One arm of a track's suspension carries a pair of wheels, is pushed by a damper, and ends its lift on a rubber buffer. This is the member that joins those points. Datum: the pivot, x forward, z up, at rest.

- Pivot boss: 32 mm outside, at (0, 0).
- Wheel axle: 26 mm collar, at (101, -29).
- Damper stud: 13.8 mm spigot, at (87, 45).
- Buffer pad, 44 x 44 x 6 mm: its underside lies on the line from the pivot through the stud, its middle 134 mm from the pivot. All four are to be held rigidly.
- The arm swings 17.5 degrees up and 11 down.
- Worst load: 2.2 kN upward at the axle, in the plane midway between the wheels. The buffer then takes about 1.6 kN.
- Room: between 22 mm (the damper's spring) and 35 mm (the wheel) from that plane.
- Outdoors, in grit. 400 needed yearly.

All four points lie in one plane with 13 mm of room, so a flat plate does the job. I laser-cut it from 8 mm S355 and tumble it; it stands 25 to 33 mm from the wheels' mid-plane.

The load acts 29 mm beside the plate, so it twists as well as bends. Close to the pivot the arm is about 46 mm deep: 69 MPa in bending and 73 in twist, together some 145 MPa against a yield of 355. So the plate is rounded at 24 mm radius about the pivot and 21 about the axle. A 12 mm fillet eases the corner between arm and horn.

The horn runs on past the stud to a nose under the pad. Its upper edge is cut down to the line from the pivot, starting 112 mm out. That gives the pad a flat seat and a step to locate it for welding. The holes have 0.2 mm of play round the turned pieces.

The model, in FreeCAD:

```python
"""Middle crank. Its horn ends in a nose, with a step that locates the pad.

From the pivot, x runs forward and y up (the brief's z); the plate's thickness lies along z.
"""

import FreeCAD as App
import Part
from FreeCAD import Vector
from math import asin, atan2, cos, degrees, radians, sin

BOGIE_HUB, BOGIE_EYE = Vector(101, -29, 0), Vector(87, 45, 0)  # from the pivot
WELD_PLAY = 0.2
AXLE_BOSS_D = 26
CRANK_T = 8
CRANK_ROUNDS = (24, 21, 13)
PIVOT_BOSS_D = 32
EYE_PIN_D = 14
STOP_R, HORN_PAD_W, NOSE_ROUND = 134, 44, 8  # the middle arm's horn runs on past its eye to a square pad, so far from the pivot


def polar(r, angle):
    return Vector(r * cos(radians(angle)), r * sin(radians(angle)), 0)


def bearing_of(a, b=Vector(0, 0, 0)):
    """The direction of a, seen from b, in degrees."""
    return degrees(atan2(a.y - b.y, a.x - b.x))


HORN_ANGLE = bearing_of(BOGIE_EYE)


def holes(d, places):
    """Cylinders to cut round holes through the plate."""
    return [Part.makeCylinder(d / 2, CRANK_T + 2, place + Vector(0, 0, -1)) for place in places]


def tangents(circles):
    """For a band round the circles: the direction in which it leaves each one, as the angle of its outward normal."""
    return [bearing_of(b, a) - 90 + degrees(asin((ra - rb) / (b - a).Length)) for (a, ra), (b, rb) in zip(circles, circles[1:] + circles[:1])]


def wrap(circles):
    """The face inside a taut band round the circles, which are listed anticlockwise."""
    leave = tangents(circles)
    edges = []
    for k, (centre, r) in enumerate(circles):
        following, next_r = circles[(k + 1) % len(circles)]
        sweep_angle = (leave[k] - leave[k - 1]) % 360
        arc_points = [centre + polar(r, leave[k - 1] + share * sweep_angle) for share in (0, 0.5, 1)]
        edges.append(Part.Arc(*arc_points).toShape())
        edges.append(Part.LineSegment(centre + polar(r, leave[k]), following + polar(next_r, leave[k])).toShape())
    return Part.Face(Part.Wire(edges))


def crank_holes(hub, eye):
    return (
        holes(PIVOT_BOSS_D + WELD_PLAY, [Vector(0, 0, 0)])
        + holes(AXLE_BOSS_D + WELD_PLAY, [hub])
        + holes(EYE_PIN_D, [eye])
    )


def bell_crank(*horn_ends):
    """An arm to the hub, and a horn out to each of these circles."""
    at_pivot, at_hub, _ = CRANK_ROUNDS
    arms = [
        wrap([(Vector(0, 0, 0), at_pivot), end]).extrude(Vector(0, 0, CRANK_T))
        for end in ((BOGIE_HUB, at_hub), *horn_ends)
    ]
    plate = arms[0].multiFuse(arms[1:]).removeSplitter()
    # the inner corner between the arm and the horn
    near = Vector(BOGIE_HUB.x / 2, 5, CRANK_T / 2)
    upright = [e for e in plate.Edges if e.BoundBox.ZLength > CRANK_T / 2]
    corner = min(upright, key=lambda e: (e.CenterOfMass - near).Length)
    plate = plate.makeFillet(12, [corner])
    for hole in crank_holes(BOGIE_HUB, BOGIE_EYE):
        plate = plate.cut(hole)
    return plate


nose = polar(STOP_R + HORN_PAD_W / 2 - NOSE_ROUND, HORN_ANGLE) + polar(NOSE_ROUND, HORN_ANGLE - 90)
part = bell_crank((BOGIE_EYE, CRANK_ROUNDS[2]), (nose, NOSE_ROUND + 1))
step = Part.makeBox(2 * HORN_PAD_W, HORN_PAD_W, CRANK_T, Vector(STOP_R - HORN_PAD_W / 2, 0, 0))
step.rotate(Vector(0, 0, 0), Vector(0, 0, 1), HORN_ANGLE)

result = part.cut(step)
Part.show(result)
```
